- Keeps two backup batteries in place on the inside of a removable, upright cover.
- Each battery is a cylinder 26 mm across and 50 long. They lie side by side, one above the other, with their axes level and centres 13.1 mm above and below the cover's middle.
- They sit 5 mm deep in a pocket 51.4 mm long and 53 high, so their tops stand 21 mm above the cover's inner face.
- The cover has two M4 threads on its vertical centre line, 41 mm above and below the middle.
- The cover, with everything on it, passes a window 82 wide and 114 high.
- Load: two batteries of 55 g, plus knocks while the cover is handled.
- Dry, closed box.
- 400 a year. Batteries are changed with hand tools.

Two light cells need little force, only a shape they cannot leave. A strip of 1.5 mm S235, laser-cut and bent to a hat, gives that with two screws and the pocket. The hat is open at the ends of the cells, and there the pocket's ends hold them, with 0.7 mm of play at each. It is zinc plated.

The inside of the hat is 52.6 mm wide. The cells together measure 52.2, so each side has 0.2 mm. The crown's underside is drawn 21 mm above the cover, which is just where the cells' tops are. Bending is good to about 0.2 mm and the pocket's depth to 0.1, so a strap ordered to that bare size may press on the cells. Its inside height must be ordered as 21.1 to 21.5 mm: it then doesn't squeeze a 26 mm cell, and leaves it 0.6 mm of play at most, in a pocket 5 mm deep.

The strip is 24 mm wide, about half of a cell's length, and leaves both ends free for leads. The feet bring the overall length to 96 mm, which passes the 114 mm window, and have 4.5 mm holes at ±41. All four bends have an inner radius of one thickness.

The part in CadQuery (millimetres):

```python
"""Battery strap. The origin is the cover's middle, on its inner face: y runs along the cover's vertical centre line, and z away from the cover into the box."""

import cadquery as cq

CLEARANCE = {3: 3.4, 4: 4.5, 5: 5.5, 6: 6.6, 8: 9, 10: 11, 12: 13.5, 16: 18}

CELL = 26
CRADLE = 5
STRAP_WIDE = 24
STRAP_THICK = 1.5
STRAP_HALF = 48
STRAP_SPOTS = [(0, 41), (0, -41)]

LEG_INSIDE = CELL + 0.3
LEG_OUTSIDE = LEG_INSIDE + STRAP_THICK
TOP_INSIDE = CELL - CRADLE
TOP_OUTSIDE = TOP_INSIDE + STRAP_THICK

STRAP_OUTLINE = [
    (-STRAP_HALF, 0), (-LEG_INSIDE, 0), (-LEG_INSIDE, TOP_INSIDE),
    (LEG_INSIDE, TOP_INSIDE), (LEG_INSIDE, 0), (STRAP_HALF, 0),
    (STRAP_HALF, STRAP_THICK), (LEG_OUTSIDE, STRAP_THICK), (LEG_OUTSIDE, TOP_OUTSIDE),
    (-LEG_OUTSIDE, TOP_OUTSIDE), (-LEG_OUTSIDE, STRAP_THICK), (-STRAP_HALF, STRAP_THICK),
]


def at_bend(edge):
    """Whether the edge lies clear of the strap's two ends."""
    return abs(edge.Center().y) < STRAP_HALF - STRAP_THICK


strap = cq.Workplane("YZ").polyline(STRAP_OUTLINE).close().extrude(STRAP_WIDE / 2, both=True)

# bent to an inner radius of one thickness
strap = strap.edges("|X and (not (<Z or >Z))").filter(at_bend).fillet(STRAP_THICK)
strap = strap.edges("|X and (<Z or >Z)").filter(at_bend).fillet(2 * STRAP_THICK)

holes = cq.Workplane("XY").pushPoints(STRAP_SPOTS).circle(CLEARANCE[4] / 2).extrude(2 * STRAP_THICK)

result = strap.cut(holes)
```
